- Closes the rear of a robot joint over its drive electronics. A technician takes it off to reach them.
- Datum: the joint's centre, z toward the output, x toward the side port.
- The housing's open rim is 168 mm across with a 4 mm wall. It is cut on a slant of 23°, furthest back on the port's side. The cap's edge belongs on the parallel plane that crosses the axis at z = −70; a foam gasket squeezed to 1 mm fills the gap.
- Two posts with M3 threads end at z = −121.2, at radius 45, 30° and 210° from x.
- Terminals reach back to z = −110 within radius 56. On the side opposite the port, the motor leads loop out to radius 66 near z = −101.
- People touch and bump it; splash and dust must stay out.
- 400 a year.

The cap must meet a slanted round rim, clear the wiring and come off with two screws. The smooth change of section would be slow to machine. At 400 a year I accept a mould, in ABS.

The outline blends from the 168 mm round seam to a flatter crown, 122 × 80 nominal, at z = −126. It narrows all the way, so it leaves the mould without side slides. The crown is 2.5 thick, and 2.0 under a panel sunk by 0.5.

Two drafted bosses land on the posts. They stop the cap at the right height, so the screws can't crush the foam further. The screw heads are countersunk, so nothing catches a sleeve.

Four ribs, 1.6 thick, reach about 5 past the seam into the housing with 0.6 clearance. They centre the cap before the screws go in.

The model, in build123d:

```python
"""Large cap."""

from math import atan2, cos, degrees, hypot, pi, radians, sin, tan
from types import SimpleNamespace
from build123d import *

JOINT_SIZES = dict(
    name=("Large", "Middle", "Small"),
    # skin
    d=(168, 128, 102),
    front=(52, 40, 34),  # where the band begins
    band=(46, 40, 24),
    port=(102, 78, 58),  # the port's shoulder
    seam=(70, 54, 44),  # where the cap begins, on the axis
    back=(126, 103, 84),  # the cap's crown
    crown_l=(122, 94, 76),
    crown_w=(80, 62, 48),
    wall=(4, 4, 3.5),
    shoulder_w=(8.3, 6.3, 5.3),  # the machined ring round the nose, which runs on under the port
    cheeks=((96, 152), (), ()),  # the width between the port's thickened sides, on the axis and at the flange
    coves=((4, 6), (), ()),  # the radii from the bulkhead into the barrel, before and behind it
    # coupling of a spigot in a socket
    socket=(154, 115, 90),
    socket_depth=(16, 14, 11),
    socket_play=(0.1, 0.07, 0.06),
    spigot_bore=(136, 100, 78),
    web=(7, 6, 5),
    coupling_m=(6, 5, 4),
    coupling_n=(16, 12, 6),
    coupling_row=(9.5, 8.5, 6),  # from the shoulder
    coupling_l=(14, 12, 10),
    dowel=(5, 4, 3),
    dowel_l=(12, 12, 10),
    # crossed roller bearing
    roller_id=(70, 60, 40),
    roller_od=(100, 90, 65),
    roller_w=(13, 13, 10),
    roller_pitch=(84.2, 74.2, 52),
    roller=(4.9, 4.9, 3.8),
    hub_neck=(80, 70, 48),
    hub_web=(13, 8, 5),
    hub_fillet=(3.5, 2.5, 2.5),
    hub_seal_w=(5, 5, 4),
    hub_recess=(4, 3, 2.5),  # the pressure ring fills it
    journal_play=(0.04, 0.03, 0.02),  # the hub's screws swell the journal by as much
    plate_t=(5, 5, 4),
    ledge_gusset=(2, 0.5, 2),  # under the bearing's ledge in the gear case
    # strain wave cup set
    gear=(40, 32, 25),
    ratio=(120, 100, 100),
    spline_od=(135, 110, 85),
    spline_w=(17, 14, 10),
    spline_pcd=(120, 100, 75),
    cup_l=(28.6, 23.8, 21.8),
    boss=(64, 52, 40),
    boss_t=(8.5, 6.8, 5.3),
    boss_bore=(32, 26, 20),
    boss_pcd=(50, 40, 30),
    gear_m=(6, 5, 4),
    case_screw_l=(80, 70, 60),
    hub_m=(10, 8, 5),
    hub_screw_l=(60, 50, 40),
    torque_pin=(5, 4, 3),
    torque_pin_l=(28, 24, 20),
    bulkhead=(14, 12, 12),
    # frameless motor
    stator_od=(115, 85, 60),
    stator_id=(87, 63, 43),
    stack=(25, 23, 10),
    winding=(6.5, 5.5, 4.5),
    rim=(2.8, 2.2, 1.8),
    rotor_id=(72, 51, 33),
    slots=(24, 18, 18),
    poles=(28, 20, 20),
    lead=(2.6, 2, 1.4),
    pilot=(104, 84, 66),
    shield_t=(5, 5, 4),
    tie_m=(5, 4, 3),
    tie_pcd=(130, 98, 73),
    tie_l=(60, 55, 35),
    # motor shaft and cable tube
    shaft=(40, 35, 30),
    shaft_bore=(28, 23, 20),
    bearing_od=(52, 47, 37),
    bearing_w=(7, 7, 4),
    bearing_back=(16.5, 14.5, 11.5),  # from the gear's seat
    key=(3, 3, 2),
    key_l=(10, 10, 8),
    clip_groove=(33, 28.6, 23.9),  # DIN 471
    clip_t=(1.5, 1.5, 1.2),
    clip_lug=(5.6, 5, 4.4),
    tube=(25, 20, 17),
    tube_bore=(21, 16, 14),
    tube_bearing_od=(32, 27, 23),
    # brake and drive board
    brake_d=(108, 82, 64),
    brake_h=(20, 14, 11),
    brake_m=(4, 3, 3),
    brake_screw_l=(25, 20, 16),
    motor_ring_od=(56, 56, 45),
    output_ring_od=(56, 45, 45),
    board_d=(112, 88, 70),
    stage_r=(45.8, 33.8, 25.8),  # where the transistors end
    board_pcd=(90, 70, 56),
    post_l=(25, 12, 10),
    shelf_r=(35, 29, 23.5),  # the heat bridge's tip
    shelf_w=(24, 22, 16),
    bridge_screw_r=(62, 46.5, 35),
    bridge_screw_l=(30, 25, 20),
    # terminals and harness
    motor_block=((9, 15, 13.5), (7.6, 10.5, 9), (7.6, 10.5, 9)),  # Phoenix PT 2,5/3-5,0-H and PT 1,5/3-3,5-H: radial, across, high
    motor_pitch=(5, 3.5, 3.5),
    motor_pin_row=(4, 3.1, 3.1),  # from the block's back
    motor_entry=(4.5, 3, 3),  # above the board
    pin=(1, 0.9, 0.9),
    terminal_pitch=(10, 8.2, 8.2),
    lug_d=(7.2, 5.5, 5.5),  # crimp ring lugs 5.5-S3 and 2-MS3
    lug_t=(1, 0.8, 0.8),
    lug_l=(15, 10, 10),  # from the hole to the barrel's end
    barrel_d=(5.6, 4.1, 4.1),
    barrel_l=(6.8, 4.8, 4.8),
    core=(3, 2.6, 2.2),  # a power core of the harness
)
SEAM_SLANT = 23
BAND_T = 1.5
BAND_GAP = 1.5
BAND_TAPE = 0.05
NOSE_GAP = 3
CAP_WALL = 2.5
CAP_EDGE = 4
CAP_GAP = 0.6
CAP_BLEND = (0, 0.05, 0.17, 0.37, 0.65, 1)  # from round to the crown's outline, at even steps
CROWN_PANEL, CROWN_PANEL_DEPTH, CROWN_PANEL_CORNER = 0.85, 0.5, 4  # its length is a share of the crown's
CAP_RIB_T, CAP_RIB_W, CAP_RIB_OUT = 1.6, 4, 5
BREAK = 0.3
PILOT_PLAY = 0.02
HEAD_PLAY = 0.5
MOTOR_SEAL_W = 4
SEAL_LIP = 1
RING_FLANGE = 3
MAGNET_OVERHANG = 2
CAN_WALL = 3
SHIELD_PILOT = 2
SHIM_T = 1
SHIELD_LIP = 1.2
STANDOFF_L = 6
STANDOFF_AT = 30
BOARD_T = 1.6
MAGNET_T = 3.4
MAGNET_GAP = 1.4
HARNESS_PLUG, BRAKE_PLUG = (7, 12.8, 2), (6.5, 4.3, 3.5)  # Molex Pico-Lock 1.5 and PicoBlade, mated: radial, across, high
TERMINALS_AT = -31.5
PLUG_INSET, POST_INSET, BLOCK_GAP = 0.8, 4.7, 0.6  # from the board's rim, and behind the transistors
GAP_PAD_SEAT = 2.6
SIGNAL_PITCH = 1.2
STRAND_GAP = 0.3
GUIDE_T = 1.2
GUIDE_GAP = 0.8
ANCHOR_LAP = 1
CLEAR = {3: 3.4, 4: 4.5, 5: 5.5, 6: 6.6, 8: 9, 10: 11}
CAP_HEAD = {3: 5.5, 4: 7, 5: 8.5, 6: 10, 8: 13, 10: 16}  # ISO 4762
SUNK_HEAD = 2.24  # ISO 10642, times the thread
SUNK = 0.4  # how far a countersunk head lies under the surface


def joint_size(column):
    """One column of JOINT_SIZES, with the diameters and levels that follow from it."""
    s = SimpleNamespace(**{key: row[column] for key, row in JOINT_SIZES.items()})
    s.r = s.d / 2
    s.band_bore = s.d - 2 * BAND_T
    s.band_seat = s.band_bore - 2 * BAND_TAPE
    s.nose = s.band_bore - 2 * BAND_GAP
    s.spigot = s.socket - s.socket_play
    s.gear_room = s.nose - 6
    s.bulkhead_r = s.r - s.wall + 1
    s.dowel_r = (s.socket + s.spigot_bore) / 4
    s.teeth_d = 2.54 * s.gear
    s.spline_seat, s.roller_seat = s.spline_od + PILOT_PLAY, s.roller_od + PILOT_PLAY
    s.outer_shim, s.inner_shim = (s.roller_od - 8, s.roller_od - 0.2), (s.roller_id + 0.1, s.hub_neck - 1)
    s.case_od = s.spline_pcd + 2 * s.gear_m
    s.head_seat = CAP_HEAD[s.gear_m] + HEAD_PLAY
    s.pressure_ring = (s.boss_bore - 2 * ANCHOR_LAP, s.boss_pcd + CAP_HEAD[s.hub_m] + 2)
    s.can_od = s.stator_od + 2 * CAN_WALL
    s.shield_od = s.tie_pcd + s.tie_m + 5
    s.cam_seat = s.shaft - 5
    s.shaft_body = s.shaft + 3
    s.has_sleeve = s.rotor_id > s.shaft_body
    s.lead_r = (s.stator_od / 2 - s.rim + s.stator_id / 2 + 1.3) / 2
    s.block_r = s.stage_r + BLOCK_GAP + s.motor_block[0] / 2
    s.motor_poles = [(s.motor_pin_row - s.motor_block[0] / 2, k * s.motor_pitch) for k in (-1, 0, 1)]
    s.plug_r, s.brake_plug_r = (s.board_d / 2 - PLUG_INSET - plug[0] / 2 for plug in (HARNESS_PLUG, BRAKE_PLUG))
    s.terminal_r = s.board_d / 2 - POST_INSET
    s.terminal_angles = [TERMINALS_AT + k * degrees(s.terminal_pitch / s.terminal_r) for k in (-1, 0, 1)]  # plus through the tube, return, plus through the port
    s.board_hole, s.pin_hole = s.tube + 4, s.pin + 0.3
    s.grommet_seat, s.strand_pitch = s.tube_bore + 3, s.core + STRAND_GAP
    s.saddle_w, s.bundle_t = s.core + 5, s.core + SIGNAL_PITCH
    s.leg_r, s.bridge_r, s.slot_r = s.brake_d / 2 + BREAK, s.bridge_screw_r + 4.5, s.stage_r + 2.7
    # levels along the axis, from the output back
    s.z_out = s.front + s.band
    s.z_floor = s.z_out - s.socket_depth
    s.z_web = s.z_floor - s.hub_web
    s.z_nose = s.z_web - NOSE_GAP
    s.z_ring = s.z_web - 1
    s.z_roller_front = s.z_ring - s.gear_m - RING_FLANGE
    s.z_roller = s.z_roller_front - s.roller_w
    s.z_cup = s.z_roller - s.plate_t
    s.z_spline = s.z_cup - s.cup_l
    s.z_seat = s.z_spline - s.spline_w
    s.z_bulkhead = s.z_seat - s.bulkhead
    s.z_cam = s.z_seat - 1
    s.z_bearing = s.z_seat - s.bearing_back
    s.z_can = s.z_bearing + s.bearing_w + SEAL_LIP + MOTOR_SEAL_W
    s.z_stack = s.z_bearing - 1.5 - s.winding
    s.z_rotor = s.z_stack + MAGNET_OVERHANG
    s.rotor_l = s.stack + 2 * MAGNET_OVERHANG
    s.z_winding = s.z_stack - s.stack - s.winding
    s.z_can_end = s.z_winding - 1 - SHIELD_PILOT
    s.z_shield = s.z_can_end - s.shield_t
    s.z_rear_bearing = s.z_shield + SHIELD_LIP + SHIM_T
    s.z_brake = s.z_shield - s.brake_h
    s.z_board = s.z_brake - STANDOFF_L - BOARD_T
    s.z_shelf = s.z_board + BOARD_T + GAP_PAD_SEAT
    s.z_shaft_end = s.z_board + BOARD_T + MAGNET_GAP
    s.z_tube_end = s.z_board - MAGNET_GAP - MAGNET_T
    s.z_guide = s.z_tube_end - GUIDE_GAP - GUIDE_T
    s.z_anchor = s.z_floor + s.hub_m
    s.z_pin = s.z_roller + 1.5 * s.torque_pin
    s.z_keys = ((s.z_cam + s.z_spline) / 2, s.z_shield - s.brake_h / 2)
    return s


LARGE, MIDDLE, SMALL = SIZES = [joint_size(column) for column in range(3)]
UP = (Align.CENTER, Align.CENTER, Align.MIN)
DOWN = (Align.CENTER, Align.CENTER, Align.MAX)


def polar(radius, angle, z=0):
    return Vector(radius * cos(radians(angle)), radius * sin(radians(angle)), z)


def bolt_circle(pcd, count, z, start=0, flip=False):
    return [Pos(polar(pcd / 2, start + 360 * k / count, z)) * Rot(180 * flip, 0, 0) for k in range(count)]


def bored(places, d, depth):
    with Locations(*places):
        Cylinder(d / 2, depth, align=DOWN, mode=Mode.SUBTRACT)


def sink_d(m):
    return SUNK_HEAD * m + 2 * SUNK


def countersunk(places, m, depth):
    top = sink_d(m) + 2 * BREAK
    with Locations(*[place * Pos(0, 0, BREAK) for place in places]):
        Cone(m / 2, top / 2, (top - m) / 2, align=DOWN, mode=Mode.SUBTRACT)
    bored([place * Pos(0, 0, BREAK) for place in places], CLEAR[m], depth + BREAK)


def seam_plane(s, shift=0):
    slant = radians(SEAM_SLANT)
    return Plane((0, 0, shift / cos(slant) - s.seam), x_dir=(cos(slant), 0, -sin(slant)), z_dir=(sin(slant), 0, cos(slant)))


def cap_section(s, step, blend, wall=0):
    """The cap's outline at a share of its height: four sides that straighten from the seam's round to the crown."""
    a, b = s.crown_l / 2, s.crown_w / 2
    corner = atan2(b, a)
    corners = (-corner, corner, pi - corner, pi + corner, 2 * pi - corner)

    def point(angle):
        straight = 1 / max(abs(cos(angle)) / a, abs(sin(angle)) / b)
        crown = 0.9 * straight + 0.1 * hypot(a, b)
        r = s.r + (crown - s.r) * blend - wall * (1 + 0.4 * blend)
        x, y = r * cos(angle), r * sin(angle)
        return Vector(x, y, -s.seam - step * (s.back - wall - s.seam) - (1 - step) * x * tan(radians(SEAM_SLANT)))

    return Wire([Edge.make_spline([point(start + (end - start) * k / 8) for k in range(9)]) for start, end in zip(corners, corners[1:])])


def cap_body(s, wall=0):
    steps = [k / (len(CAP_BLEND) - 1) for k in range(len(CAP_BLEND))]
    body = Solid.make_loft([cap_section(s, step, blend, wall) for step, blend in zip(steps, CAP_BLEND)])
    return body.fillet(CAP_EDGE - wall, body.faces().filter_by(Plane.XY)[0].edges())


def cap_posts(s, z):
    return bolt_circle(s.board_pcd, 2, z, STANDOFF_AT, flip=True)


def cap_holes(s):
    return cap_posts(s, CROWN_PANEL_DEPTH - s.back)


def cap_boss_l(s):
    return s.back - CROWN_PANEL_DEPTH + s.z_board - s.post_l


def cap_skin(s):
    """The outside, with the sunk panel in the crown."""
    with BuildPart() as skin:
        add(cap_body(s))
        with BuildSketch(Plane.XY.offset(-s.back)):
            RectangleRounded(CROWN_PANEL * s.crown_l, 2 * polar(s.board_pcd / 2, STANDOFF_AT).Y + 9, CROWN_PANEL_CORNER)
        extrude(amount=CROWN_PANEL_DEPTH, mode=Mode.SUBTRACT)
    return skin.part


def cap_ribs(s, outer):
    """Four drafted ribs, whose tips enter the housing and centre the cap."""
    inner = s.r - s.wall - CAP_GAP - CAP_RIB_W
    with BuildPart() as ribs:
        for angle in (60, 120, 240, 300):
            tip = -s.seam - polar(inner, angle).X * tan(radians(SEAM_SLANT)) + CAP_RIB_OUT
            with BuildSketch(Plane(polar((inner + outer) / 2, angle, tip), x_dir=polar(1, angle), z_dir=(0, 0, -1))):
                Rectangle(outer - inner, CAP_RIB_T)
            extrude(amount=s.back + tip, taper=-0.6)
    return ribs.part


def cap_room(s):
    with BuildPart() as room:
        add(cap_body(s, CAP_WALL))
        add(cap_ribs(s, s.r), mode=Mode.SUBTRACT)
        with Locations(*cap_posts(s, s.z_board - s.post_l)):
            Cone(4, 4.3, s.back + s.z_board - s.post_l, align=UP, mode=Mode.SUBTRACT)
    return room.part


def cap_tips(s):
    with BuildPart() as tips:
        add(cap_ribs(s, s.r - s.wall - CAP_GAP))
        split(bisect_by=seam_plane(s, -1))
    return tips.part


s = LARGE

with BuildPart() as cap:
    add(cap_skin(s))
    add(cap_room(s), mode=Mode.SUBTRACT)
    add(cap_tips(s))
    countersunk(cap_holes(s), 3, cap_boss_l(s))

result = cap.part
```
